When a fitter opens the cable cover of our unit, it must stay open by itself until he frees it with one hand. Design the stay that does this.

The datum is the cover's hinge axis. With the cover shut, the stay's pivot on the cover is 109 mm in front of the axis and 19.9 mm below it. A fixed post on the box is 129 mm in front and 47.9 mm below. Both are journals 8 mm thick, with 3.5 mm between their shoulders for the stay. The cover opens by 105°, and the stay must end its travel there.

Open, the cover leans 15° past upright, and its weight pulls on the stay with about 15 N. Shut, the stay has to fit above the box's floor, 211 mm below the axis. We make 2,000 units a year with one stay each.

From pivot to post is 34 mm with the cover shut and 210 mm with it open. A slotted bar covers that change with one piece: it turns on the cover's pivot and slides along the post.

The slot is 8.4 mm wide for the 8 mm journals and runs from 27 to 211 mm. At its end it opens upward into a notch 10 mm wide at the mouth and 7 mm deep. The end wall leans by 23°, so the cover's pull helps the stay to drop onto the post. The opposite wall is undercut by 15°; a push on the cover then draws the post deeper into the notch. The fitter lifts the stay to shut the cover.

The post meets the end wall when the cover is open by about 102°. While the stay drops by 7.2 mm, the leaning wall lets the pivot move from 206.9 to 210.0 mm from the post, and the cover comes to rest at 105°. If the post met the wall only at 105°, the slot would end at 214 mm, the pivot would move on to 213.2 mm from the post, and the cover would come to rest at about 108°.

Strength does not set the section. Two strips of 3.8 x 3 mm beside the slot carry 15 / 22.8 = 0.7 MPa. The 3 mm thickness suits the 3.5 mm journals. The bar is 16 mm wide and deeper round the notch.

It is a flat laser-cut piece of S235, tumbled to take off sharp edges, and zinc-plated because paint would wear off in the slot.

CAD program (build123d, mm):

```python
"""Cover stay. Its slot ends on a ramp where the cover stands open. There it drops onto its post with a hooked notch, and is lifted to shut the cover.
The origin is the middle of the hole for the cover's pivot, x runs along the slot, and the notch's side, -y, is up.
The places of hinge, pivot and post below are (y, z) in the whole unit, not from the hinge axis"""

from math import cos, dist, radians, tan
from build123d import *

PLATE = 2
HEAVY = 3
DRAFT = 0.5
BOX_L = 610
TOP = 370
HINGE_PIN, HINGE_PLAY = 4, 0.2
HINGE_Y = BOX_L + PLATE + HINGE_PIN / 2
HINGE_Z = TOP - (HINGE_PIN + HINGE_PLAY) / 2
COVER_SWING = 105
JOURNAL_D = 8
SLOT_W = 8.4
STAY_W = 16
STAY_PIVOT, STAY_POST = (505, TOP - 22), (485, TOP - 50)
STAY_NOTCH, STAY_RAMP, STAY_HOOK = (10, 7), 23, 15  # mouth and depth of the locking notch, and the lean of its walls
ADD = Mode.ADD
CUT = Mode.SUBTRACT
WAY = {"X": (1, 0, 0), "Y": (0, 1, 0), "Z": (0, 0, 1)}


def square_to(axis, at):
    return {"X": Plane.YZ.offset(at), "Y": Plane.XZ.offset(-at), "Z": Plane.XY.offset(at)}[axis]


def prism(axis, points, span, radii=(), mode=ADD):
    """An outline with a radius at each corner, extruded along the axis."""
    with BuildSketch(square_to(axis, min(span))) as outline:
        Polygon(*points, align=None)
        for point, radius in zip(points, radii):
            if radius:
                fillet(outline.vertices().sort_by_distance((*point, 0))[0], radius)
    extrude(outline.sketch, abs(span[1] - span[0]), dir=WAY[axis], mode=mode)


def holes(axis, points, d, span):
    with BuildSketch(square_to(axis, min(span))) as circles:
        with Locations(*points):
            Circle(d / 2)
    extrude(circles.sketch, abs(span[1] - span[0]), dir=WAY[axis], mode=CUT)


def lean(height, draft=DRAFT):
    return height * tan(radians(draft))


opened = Vector(HINGE_Y, HINGE_Z) + Vector(STAY_PIVOT[0] - HINGE_Y, STAY_PIVOT[1] - HINGE_Z).rotate(Axis.Z, -COVER_SWING)
(mouth, depth), slot, side = STAY_NOTCH, SLOT_W / 2, STAY_W / 2
drop = slot + depth - JOURNAL_D / 2  # the stay sinks so far onto its post, and the ramp lets the cover open further meanwhile
reach = ((opened - Vector(STAY_POST)).length ** 2 - drop ** 2) ** 0.5  # along the slot, from the pivot to the post in the notch
first, end = round(dist(STAY_PIVOT, STAY_POST) - 7), round(reach - lean(drop, STAY_RAMP) + JOURNAL_D / 2 / cos(radians(STAY_RAMP)) + 0.05, 1)
lip, rim = end + lean(slot, STAY_RAMP) - mouth, STAY_W - SLOT_W - 2

def ramp(half, beyond):
    return [(end + beyond - lean(y, STAY_RAMP), y) for y in (half, -half - depth)]

with BuildPart() as stay:
    prism("Z", [(-side, -side), (-side, side), *ramp(side, rim), (lip - rim, -side - depth), (lip - rim - depth, -side)], (0, HEAVY), [7, 7, 6, 6, 6, 6])
    prism("Z", [(first, -slot), (first, slot), *ramp(slot, 0), (lip - lean(depth, STAY_HOOK), -slot - depth), (lip, -slot)], (0, HEAVY), [3.5] * 5 + [1], CUT)
    holes("Z", [(0, 0)], SLOT_W, (0, HEAVY))

result = stay.part
```
